- Bracket beside a drive chain: it carries the chain's tensioner shoe and screens the chain from the battery.
- Datum: midway between the sprockets (x), the chain's middle plane (y, inboard positive), the floor's upper face (z).
- Floor: M5 studs at x = ±95, y = 12.
- Shoe: 36 wide, hung on two long M5 screws at x = -0.8, y = ±12. They are turned from above.
- A tongue on the shoe, 20 wide, reaches in to y = 23 and must be guided along x. Its top moves between z = 32.6 and 55.6.
- The chain's upper strand reaches z = 77.5. The deck's underside is at 88, and the screws' heads and washers need 4.5.
- The tub's flange ends at y = -18.5, between z = 86 and 88. The guard is lowered past it.
- The battery's holder starts at y = 33, and a motor driver on the floor at y = 24.4.
- Load: the chain pushes the shoe down with up to 870 N.
- Dry, greasy; 200 a year.

The shoe's 870 N hangs 21.5 mm to one side of any upright plate that clears it, so bending decides this part: 870 × 21.5 = 18.7 N m. The top tab is 80 mm long and 3 mm thick, which gives about 155 MPa at its root. That calls for steel, here S355, laser cut with two bends and zinc plated.

The tab passes 2 mm over the chain and leaves room for the screw heads under the deck. Two feet, each 40 mm long, turn the same way as the tab and end right under the chain's plane. The load thus presses them on the floor and doesn't pry at the studs.

A 20.4 mm slot, open at the bottom, guides the tongue and lets the guard drop over it. Loaded inner corners are round, 8 mm at the tab and feet and 4 mm in the slot, to keep cracks from starting. The screw and stud holes lie close to the bends, so they are drilled after bending.

CAD program (FreeCAD, mm):

```python
"""Chain guard of the left side, as it stands in the robot: x as in the brief, +y inboard,
the chain's middle plane at y = -152.45 and the floor's upper face at z = 112."""

import FreeCAD as App
import Part
from FreeCAD import Vector
from math import asin, cos, radians, sin, sqrt

wheel_d = 310
wheelbase = 408
axle_z = wheel_d / 2
tub_w = 392
tub_h = 90
ground_gap = 110
sheet_t = 2  # all folded sheet but the chain guards
floor_z, rim_z = ground_gap + sheet_t, ground_gap + tub_h
stud_hole_d = 6
bearing_b = 12
clip_t = 1.2
shaft_spacer_l = 5
chain_pitch = 9.525
roller_d = 6.35
teeth = 20
strand_links = 43
pitch_r = chain_pitch / 2 / sin(radians(180 / teeth))
tooth_b = 5.3
sprocket_l = 28
shaft_clip_z = -bearing_b - clip_t
sprocket_z = shaft_clip_z - shaft_spacer_l
chain_z = sprocket_z - sprocket_l + tooth_b / 2
chain_y = tub_w / 2 + chain_z  # clear of the tub's flange
overrun = strand_links * chain_pitch - wheelbase
shoe_b = 36
shoe_r = 250
shoe_links = 7
rail_h = 1.5
tongue_b = 20
tongue_play = 0.4
shoe_gap = 2
shoe_screw_z = 12
shoe_hole_d = 5.5
ride_r, slope_links = shoe_r + roller_d / 2, (strand_links - shoe_links) // 2
ride_step = 2 * asin(chain_pitch / 2 / ride_r)
ride_end = shoe_links * ride_step / 2
shoe_lift = sqrt((slope_links * chain_pitch) ** 2 - ((wheelbase - overrun) / 2 - ride_r * sin(ride_end)) ** 2) + ride_r * (1 - cos(ride_end))
shoe_z = axle_z - pitch_r + shoe_lift - roller_d / 2
shoe_up = 23  # the shoe's whole travel takes up more than a pitch, so a worn chain can be shortened by a cranked link
guard_l, guard_t, guard_top_z, guard_tab_l, guard_foot_l, guard_foot = 230, 3, 194.5, 80, 40, 20
guard_end_z, guard_r, guard_slot_r = 162, 8, 4  # the guard carries the shoe's load, so the roots of its tab, feet and slot are round
guard_y = chain_y - shoe_b / 2 - shoe_gap  # the face toward the chain
guard_studs = [(s * (guard_l - guard_foot_l) / 2, shoe_screw_z - chain_y) for s in (-1, 1)]


def folded(points, t, r):
    """Section of a sheet with square bends, by the corners of its middle line."""
    ways = [(b - a).normalize() for a, b in zip(points, points[1:])]
    lefts = [Vector(1, 0, 0).cross(way) * (t / 2) for way in ways]
    reach = r + t / 2
    edges = []
    for side in (-1, 1):
        here = points[0] + lefts[0] * side
        for k, corner in enumerate(points[1:-1]):
            centre = corner - ways[k] * reach + ways[k + 1] * reach
            start = corner - ways[k] * reach + lefts[k] * side
            end = corner + ways[k + 1] * reach + lefts[k + 1] * side
            middle = centre + (start + end - centre * 2).normalize() * (start - centre).Length
            edges.append(Part.LineSegment(here, start).toShape())
            edges.append(Part.Arc(start, middle, end).toShape())
            here = end
        edges.append(Part.LineSegment(here, points[-1] + lefts[-1] * side).toShape())
    for k in (0, -1):
        edges.append(Part.LineSegment(points[k] - lefts[k], points[k] + lefts[k]).toShape())
    return Part.Face(Part.Wire(Part.sortEdges(edges)[0]))


def rounded_block(length, height, r, x, z):
    """Block across the tub's left half, its edges along y rounded; x is its middle, z its underside."""
    depth = tub_w / 2
    block = Part.makeBox(length, depth, height, Vector(x - length / 2, -depth, z))
    return block.makeFillet(r, [e for e in block.Edges if abs(e.Length - depth) < 1e-6])


shoe_screws = [(-overrun / 2, s * shoe_screw_z - chain_y) for s in (-1, 1)]


def bent_guard():
    """It stands on two feet; the shoe hangs from its tab and slides in its slot."""
    y, low, high, clear = guard_t / 2 - guard_y, floor_z + guard_t / 2, guard_top_z - guard_t / 2, 5 * guard_t
    section = folded([
        Vector(-guard_l / 2, -chain_y - shoe_b / 2, high),
        Vector(-guard_l / 2, y, high),
        Vector(-guard_l / 2, y, low),
        Vector(-guard_l / 2, -guard_y - guard_foot, low),
    ], guard_t, guard_t)
    sheet = section.extrude(Vector(guard_l, 0, 0))

    # shoulders beside the tab, the arch between the feet, the slot
    root_x, root_z = guard_tab_l / 2, guard_top_z - clear
    outline = Part.makePolygon([
        Vector(root_x, 0, rim_z),
        Vector(root_x, 0, root_z),
        Vector(guard_l / 2, 0, guard_end_z),
        Vector(guard_l / 2, 0, rim_z),
        Vector(root_x, 0, rim_z),
    ])
    shoulder = Part.Face(outline).extrude(Vector(0, -tub_w / 2, 0))
    root = [e for e in shoulder.Edges
            if abs(e.CenterOfMass.x - root_x) < 1e-6 and abs(e.CenterOfMass.z - root_z) < 1e-6]
    shoulder = shoulder.makeFillet(guard_r, root)
    arch = rounded_block(guard_l - 2 * guard_foot_l, 2 * clear, guard_r, 0, floor_z - clear)
    slot_top_z = shoe_z + shoe_up - rail_h + guard_slot_r
    slot = rounded_block(tongue_b + tongue_play, tub_h, guard_slot_r, -overrun / 2, slot_top_z - tub_h)
    for scrap in (shoulder, shoulder.mirror(Vector(0, 0, 0), Vector(1, 0, 0)), arch, slot):
        sheet = sheet.cut(scrap)
    return sheet


part = bent_guard()
for x, y in guard_studs:
    part = part.cut(Part.makeCylinder(stud_hole_d / 2, guard_t, Vector(x, y, floor_z)))
for x, y in shoe_screws:
    part = part.cut(Part.makeCylinder(shoe_hole_d / 2, guard_t, Vector(x, y, guard_top_z - guard_t)))

result = part.removeSplitter()
Part.show(result)
```
